- A control cabinet of 2 mm sheet hangs by one side wall from a robot's beam. Two of these, upright inside that wall, keep it from bulging at the screws.
- Cabinet: 43 kg, its centre 220 mm from the wall. Count three times its weight, because the robot shakes.
- Roof and floor are 546 mm apart inside.
- Each takes two M8 screws with 16 mm washers, put in from inside the cabinet, 213 and 313 mm above the floor.
- Room for each: 48 mm wide, with the screws in the middle, because a hole for earthing is beside one of them; 23 mm deep from the wall, because the backplate with the electrics goes in past them.
- 120 a year; painted together with the cabinet.

Three times 43 kg at 220 mm is 278 N m, half of it for each rib. The rib works as a beam between roof and floor, and the bending at the upper screw comes to about 59 N m.

A flat strip, 40 x 3 mm with a 9 mm hole, would see over 1200 MPa and fold. Bent to a channel with 20 mm flanges, the same sheet sees about 112 MPa, below the 140 MPa or so at which DC01 begins to yield. The cabinet's wall helps a little on top.

The web lies flat on the wall, under the screw heads. Inside the channel there are 34 mm between the flanges, enough for the washers and a key. The length is the full 546 mm, so that both ends can be welded to roof and floor, where the load has to go.

The rib is laser-cut with its two holes, bent twice and welded in before painting.

CAD program (OpenSCAD, mm):

```openscad
// Wall rib. Its web lies on the wall, x = 0, under the heads of two of the beam's screws. z = 0 is midway between floor and roof, 273 above the floor.

$fn = 96;
eps = 0.01;

CLEARANCE_M8 = 9;
FOOT_T = 19.5;
PEDESTAL_H = 393.5;
FLANGE_Z = FOOT_T + PEDESTAL_H;
FLANGE_T = 14.5;
PAD_T = 7.5;
BEAM_Z = FLANGE_Z + FLANGE_T + PAD_T;
BEAM_H = 160;
BEAM_MID = BEAM_Z + BEAM_H / 2;
BEAM_END_ZS = [-50, 50];
CABINET_H = 550;
CABINET_T = 2;
CABINET_Z = 525;
// two channels lead the load at the beam's screws into roof and floor
WALL_RIB_T = 3;
WALL_RIB_W = 40;
WALL_RIB_D = 20;

CABINET_SCREW_ZS = [for (v = BEAM_END_ZS) v + BEAM_MID - CABINET_Z];

half = WALL_RIB_W / 2;
z = CABINET_H / 2 - CABINET_T;
inside = 1.5 * WALL_RIB_T;      // inside radius of the bends
outside = inside + WALL_RIB_T;

// The area between the bends' centres, open-ended past the flanges' edges.
module core() {
    translate([-2 * WALL_RIB_D, outside - half])
        square([2 * WALL_RIB_D - outside, WALL_RIB_W - 2 * outside]);
}

// The section of the bent sheet.
module folded() {
    intersection() {
        difference() {
            offset(r = outside) core();
            offset(r = inside) core();
        }
        translate([-WALL_RIB_D, -half - eps])
            square([WALL_RIB_D + eps, WALL_RIB_W + 2 * eps]);
    }
}

difference() {
    translate([0, 0, -z])
        linear_extrude(2 * z)
            folded();
    for (v = CABINET_SCREW_ZS)
        translate([-WALL_RIB_T - eps, 0, v])
            rotate([0, 90, 0])
                cylinder(d = CLEARANCE_M8, h = WALL_RIB_T + 2 * eps);
}
```
